Three pairs of legs carry a glass drilling machine, and low down each pair needs a tie that keeps the feet from spreading. The legs' inner faces are 920 mm apart; each has a groove that opens 8.2 mm wide between 4.5 mm thick lips, and the tie's centre line meets both grooves 170 mm above the floor. At that height a 6.5 mm hole through each leg lets a 5 mm hexagon key reach a screw head inside the groove. When the carriage above brakes at full force, one tie may see 1.9 kN along its length. The middle tie also carries about 1.2 kg of air valves, filter and sensor distributors on top, whose places are settled at assembly. The yearly need is 120, for a dusty indoor workshop.

The job is a straight tie with a top that takes fittings anywhere. Slotted 40 mm profile in 6063-T6 does both: it is sawn to 920 mm, and the air units clamp into its upper groove without any drilling.

Each end is held by one M8 button-head screw in the profile's own core, which is tapped 24 mm deep. The screw's neck passes through the leg's groove and its head sits behind the lips, so nothing stands out and no bracket is needed. A 25 mm screw has 20.5 mm left in the tie.

The screw's thread sees 1890 N / 36.6 mm² = 52 MPa. The length matters most, because it sets the distance between the legs, so both ends must be sawn square.

The model, in build123d:

```python
"""Cross rail, the tie between two legs. It is drawn on end: z runs along it from one leg's face, and y points up once it is fitted."""

from functools import cache
from build123d import *

CELL = 40
BIG = 2 * CELL
GROOVE, LIP, GROOVE_DEEP, CORE = 8.2, 4.5, 12.2, 6.8
PORT_THREAD = 24  # M8 in the cores
WIDTH = 1080
SPAN = WIDTH - 2 * BIG
X, Y, Z = Vector(1, 0, 0), Vector(0, 1, 0), Vector(0, 0, 1)
CUT = Mode.SUBTRACT


def at(origin, x=X, z=Z):
    return Location(Plane(origin, x_dir=x, z_dir=z))


def facing(points, out=Z):
    """A place at each point, with its z along out."""
    return [at(p, Y if abs(out.X) > 0.9 else X, out) for p in points]


def level(points, z):
    return [(x, y, z) for x, y in points]


def corners(x, y, about=(0, 0)):
    return [(about[0] + i * x, about[1] + j * y) for i in (-1, 1) for j in (-1, 1)]


def row(step, count):
    return [step * (k - (count - 1) / 2) for k in range(count)]


def drill(d, depth, points=((0, 0, 0),), out=Z):
    """Holes into a face that looks along out."""
    with Locations(*facing(points, out)):
        Cylinder(d / 2, depth, align=(Align.CENTER, Align.CENTER, Align.MAX), mode=CUT)


@cache
def profile_section(size):
    """Slotted profile of one cell or of two by two."""
    half, cells = size / 2, row(CELL, size // CELL)
    groove = [(GROOVE / 2, 1), (GROOVE / 2, -LIP), (10, -LIP), (10, -7.3), (5.1, -GROOVE_DEEP)]
    groove += [(-x, y) for x, y in groove[::-1]]
    with BuildSketch() as section:
        RectangleRounded(size, size, 3)
        with PolarLocations(0, 4):
            for cell in cells:
                Polygon(*[(cell + x, half + y) for x, y in groove[::-1]], align=None, mode=CUT)
        with Locations(*[(x, y) for x in cells for y in cells]):
            Circle(CORE / 2, mode=CUT)
        with GridLocations(size - 10.4, size - 10.4, 2, 2):
            Rectangle(5.2, 5.2, mode=CUT)
        if size == BIG:
            with PolarLocations(0, 4):
                Polygon((12.5, 0), (12.5, 26.2), (7.2, 31.5), (7.2, 36), (-7.2, 36), (-7.2, 31.5), (-12.5, 26.2), (-12.5, 0), align=None, mode=CUT)
    return section.sketch


def tapped_profile(size, length):
    cores = corners(CELL / 2, CELL / 2) if size == BIG else [(0, 0)]
    extrude(profile_section(size), length)
    drill(8, PORT_THREAD, level(cores, length))
    drill(8, PORT_THREAD, level(cores, 0), -Z)


with BuildPart() as rail:
    tapped_profile(CELL, SPAN)

result = rail.part
```
